Beside a welding robot's elbow, a small servo motor needs a guard against spatter and knocks. Datum: motor axis and the rear face of its mounting plate.
- Motor: 88 long. Its flange is 60 mm square, its corners rounded to radius 3, and 7 thick; the body, its corners notched for the flange's screws, is 57.6 square as far as 44 behind the plate, 56 square as far as 68, then round, tapering from 52 across to 50, its rear edge rounded to radius 3. Two plugs point down, 32 and 78 behind the plate, the larger 13 across, and reach 44 from the axis.
- Housing wall 34 inboard of the axis; the belt box's outer face is 36 outboard. Both are 88 high or more.
- The plate slides from 1.5 inboard to 1.5 outboard to tension a belt. Its outer edge, flush with the belt box at mid-travel, has a notch 18 high and 2 deep, level with the axis. The cover must fit without being readjusted.
- Threads: two M3 in the plate, 31.5 outboard, 39.5 above and below; one M4 in the belt box's outer face, 9 ahead of the datum.
- It comes off rearward with the plugs connected.
- Flame-retardant; 400 a year.

A deep rounded cup in flame-retardant ABS can be moulded in a simple two-part tool, which 400 a year can carry. The wall is 2.2, with 1° of draft.

The cup is 93 deep and leaves 2.8 behind the motor. A slot in its underside, open at the front, lets it slide off past the plugs. The slot narrows from 23 to 14, so its edges lean 3° and the tool halves can shut against each other there without a slide.

The belt box stays still while the plate moves. A tab therefore ties the cover to the box with the M4 screw, and the two M3 screws stand in slots with 3 mm of travel. The tab's hole lies across the tool's opening, so it is drilled after moulding.

A plain cup would not fit over the whole slide: with the plate 1.5 inboard, the motor's flange would overlap the inboard wall by 0.3, and by nearly 0.4 at the corners. With the plate 1.5 outboard, it would clear the outboard corners by only 0.1. The cup is therefore relieved inside over the first 8 from its mouth: by 0.6 along the inboard wall and round into both its corners, and by 0.2 in the outboard corners. The flange then clears the cover by nearly 0.3 at both ends of the slide, and the rest of the motor by at least 0.2. That leaves 1.6 of wall inboard and needs no slide in the tool.

The model, in build123d:

```python
"""J4 motor cover. The motor's axis is at x = 92, z = 0 and the rear face of its plate at y = -10; +x is outboard, +y rearward, +z up."""

import math
from collections import namedtuple
from functools import cache
from build123d import *

GROUND = Location()
PITCH = {3: 0.5, 4: 0.7, 5: 0.8, 6: 1, 8: 1.25, 10: 1.5, 12: 1.75, 16: 2}
CLEAR = {3: 3.4, 4: 4.5, 5: 5.5, 6: 6.6, 8: 9, 10: 11, 12: 13.5, 16: 18}
TAP_DRILL = {3: 2.5, 4: 3.3, 5: 4.2, 6: 5, 8: 6.8, 10: 8.5, 12: 10.2, 16: 14}
DRILL_POINT = 0.182  # of the diameter, 140 degrees
ADD = Mode.ADD
CUT = Mode.SUBTRACT
Holes = namedtuple("Holes", "axis way face points kind d depth through sink", defaults=(False, None))
Via = namedtuple("Via", "u v")  # a point that an arc passes through


def grid(us, vs):
    return [(u, v) for u in us for v in vs]


def box(u0, u1, v0, v1, r=0):
    return [(u0, v0, r), (u1, v0, r), (u1, v1, r), (u0, v1, r)]


def xyz(axis, u, v, w):
    return Vector({"X": (w, u, v), "Y": (u, w, v), "Z": (u, v, w)}[axis])


def along(axis, way, u, v, w):
    """A place whose z points along an axis, one way or the other."""
    return Plane(xyz(axis, u, v, w), x_dir=xyz(axis, 1, 0, 0), z_dir=xyz(axis, 0, 0, way)).location


CASING_R = 58
BELT_BOX = (-48, -14)
BELT_BOX_HALF = 44
BELT_BOX_END = 128
J4_MOTOR_X = 92
J4_PLATE_T = 4
PLATE_TRAVEL = 3  # a motor's plate slides so far to tension its belt
HOOD_Y, HOOD_END, HOOD_T = BELT_BOX[1] + J4_PLATE_T, 83, 2.2  # the J4 motor's cover
HOOD_TAPS = Holes("Y", 1, HOOD_Y, grid((BELT_BOX_END - 4.5,), (-39.5, 39.5)), "tap", 3, J4_PLATE_T, True)
HOOD_SIDE_TAP = Holes("X", 1, BELT_BOX_END, [(BELT_BOX[1] - 5, 0)], "tap", 4, 7, True)


def segments(points):
    """The lines and arcs of a closed outline of corners (u, v), rounded corners (u, v, radius) and Via points."""
    run = []
    for before, here, after in zip(points[-1:] + points[:-1], points, points[1:] + points[:1]):
        p = Vector(*here[:2])
        if isinstance(here, Via):
            run.append((Vector(*before[:2]), p, Vector(*after[:2])))
        elif len(here) == 3 and here[2]:
            a, b = (Vector(*before[:2]) - p).normalized(), (Vector(*after[:2]) - p).normalized()
            half = math.acos(a.dot(b)) / 2
            reach = here[2] / math.tan(half)
            run.append((p + a * reach, p + (a + b).normalized() * (here[2] / math.sin(half) - here[2]), p + b * reach))
        else:
            run.append((p,))
    out = []
    for this, following in zip(run, run[1:] + run[:1]):
        if len(this) == 3:
            out.append(this)
        if (this[-1] - following[0]).length > 1e-6:
            out.append((this[-1], following[0]))
    return out


def face_of(points, place):
    edges = [[place(p.X, p.Y) for p in s] for s in segments(list(points))]
    return Face(Wire([Edge.make_line(*e) if len(e) == 2 else Edge.make_three_point_arc(*e) for e in edges]))


def sketch(axis, w, points):
    return face_of(points, lambda u, v: xyz(axis, u, v, w))


def prism(axis, a, b, points, mode=ADD, draft=0.0):
    """An outline extruded from a to b along an axis; with draft it narrows toward b."""
    face, way = sketch(axis, a, points), xyz(axis, 0, 0, b - a).normalized()
    return extrude(face if face.normal_at().dot(way) > 0 else sketch(axis, a, points[::-1]), abs(b - a), dir=way, taper=draft, mode=mode)


def drilled_depth(holes):
    """How deep the drill's full diameter goes."""
    return holes.depth + (0 if holes.through else {"tap": 2.5 * PITCH.get(holes.d, 0), "ream": 2, "drill": 0}[holes.kind])


def drill_d(holes):
    return {"tap": TAP_DRILL.get(holes.d), "ream": round(holes.d - 0.2, 1), "drill": holes.d}[holes.kind]


def drill(*patterns, frame=GROUND):
    """Patterns of drilled, tapped and reamed holes, with their counterbores."""
    tools = []
    for h in patterns:
        top, core, deep = (3 if h.sink else 0), drill_d(h) / 2, drilled_depth(h)
        section = [(0, top)] + ([(h.sink[0] / 2, top), (h.sink[0] / 2, -h.sink[1]), (h.d / 2, -h.sink[1])] if h.sink else [(h.d / 2, 0)]) + [(h.d / 2, -h.depth)]
        if h.through:
            section += [(0, -h.depth)]
        else:
            section += ([(core, -h.depth), (core, -deep)] if deep > h.depth else []) + [(0, -deep - 2 * core * DRILL_POINT)]
        tool = Solid.revolve(face_of(section, lambda r, w: Vector(r, 0, w)), 360, Axis.Z)
        tools += [tool.moved(frame * along(h.axis, h.way, *p, h.face)) for p in h.points]
    add(tools, mode=CUT)


def cleared(holes, face, thick):
    """The clearance holes in a plate that screws into these tapped holes pass."""
    return Holes(holes.axis, holes.way, face, holes.points, "drill", CLEAR[holes.d], thick, True)


def slots(axis, a, b, centres, d, travel=PLATE_TRAVEL):
    for u, v in centres:
        prism(axis, a, b, box(u - (travel + d) / 2, u + (travel + d) / 2, v - d / 2, v + d / 2, d / 2), CUT)


HOOD_TAB = (BELT_BOX_END, BELT_BOX_END + HOOD_T + 0.4, -8, 8)
HOOD_TAB_HOLE = cleared(HOOD_SIDE_TAP, HOOD_TAB[1], HOOD_T + 0.5)
HOOD_HOLES = cleared(HOOD_TAPS, HOOD_Y + HOOD_T, HOOD_T)
FLANGE_HALF, FLANGE_CORNER, FLANGE_DEEP = 30.4, 3.4, 8  # room for the motor's flange: 0.4 larger all round and 1 deeper
FLANGE_ROOM = box(J4_MOTOR_X - PLATE_TRAVEL / 2 - FLANGE_HALF, J4_MOTOR_X + PLATE_TRAVEL / 2 + FLANGE_HALF, -FLANGE_HALF, FLANGE_HALF, FLANGE_CORNER)
PLUG_SLOT_HALF, PLUG_SLOT_END = (11.5, 7), HOOD_END - 9  # at its mouth and its end: the edges lean 3 degrees, for the mould's shut-off
PLUG_SLOT = [(J4_MOTOR_X - PLUG_SLOT_HALF[0], HOOD_Y), (J4_MOTOR_X + PLUG_SLOT_HALF[0], HOOD_Y), (J4_MOTOR_X + PLUG_SLOT_HALF[1], PLUG_SLOT_END, 3), (J4_MOTOR_X - PLUG_SLOT_HALF[1], PLUG_SLOT_END, 3)]


def hood_cup(inset):
    x0, x1, half = CASING_R + 0.5 + inset, BELT_BOX_END - inset, BELT_BOX_HALF - inset
    with BuildPart() as cup:
        prism("Y", HOOD_Y, HOOD_END - inset, [(x0, -half, 18 - inset), (x1, -half, 26 - inset), (x1, half, 26 - inset), (x0, half, 18 - inset)], draft=1)
        fillet(cup.edges().group_by(Axis.Y)[-1], 15 - inset)
    return cup.part


@cache
def hood_body():
    with BuildPart() as hood:
        add(hood_cup(0))
        prism("Y", HOOD_Y, HOOD_Y + HOOD_T, box(J4_MOTOR_X + 10, BELT_BOX_END, -BELT_BOX_HALF, BELT_BOX_HALF, 4))
        prism("Y", HOOD_Y, HOOD_Y + HOOD_T, box(BELT_BOX_END - 1, *HOOD_TAB[1:]))
    return hood.part


@cache
def hood_moulding():
    with BuildPart() as hood:
        add(hood_body())
        add(hood_cup(HOOD_T), mode=CUT)
        prism("Y", HOOD_Y, HOOD_Y + FLANGE_DEEP, FLANGE_ROOM, CUT, draft=1)  # the flange slides with the motor plate
        prism("Y", HOOD_Y, HOOD_Y - 14, box(*HOOD_TAB), draft=0.6)
        prism("Z", -BELT_BOX_HALF - 1, -30, PLUG_SLOT, CUT)
        slots("Y", HOOD_Y, HOOD_HOLES.face, HOOD_HOLES.points, HOOD_HOLES.d)  # the tab ties the cover to the belt box, and the motor plate slides under it
    return hood.part


with BuildPart() as hood:
    add(hood_moulding())
    drill(HOOD_TAB_HOLE)

result = hood.part
```
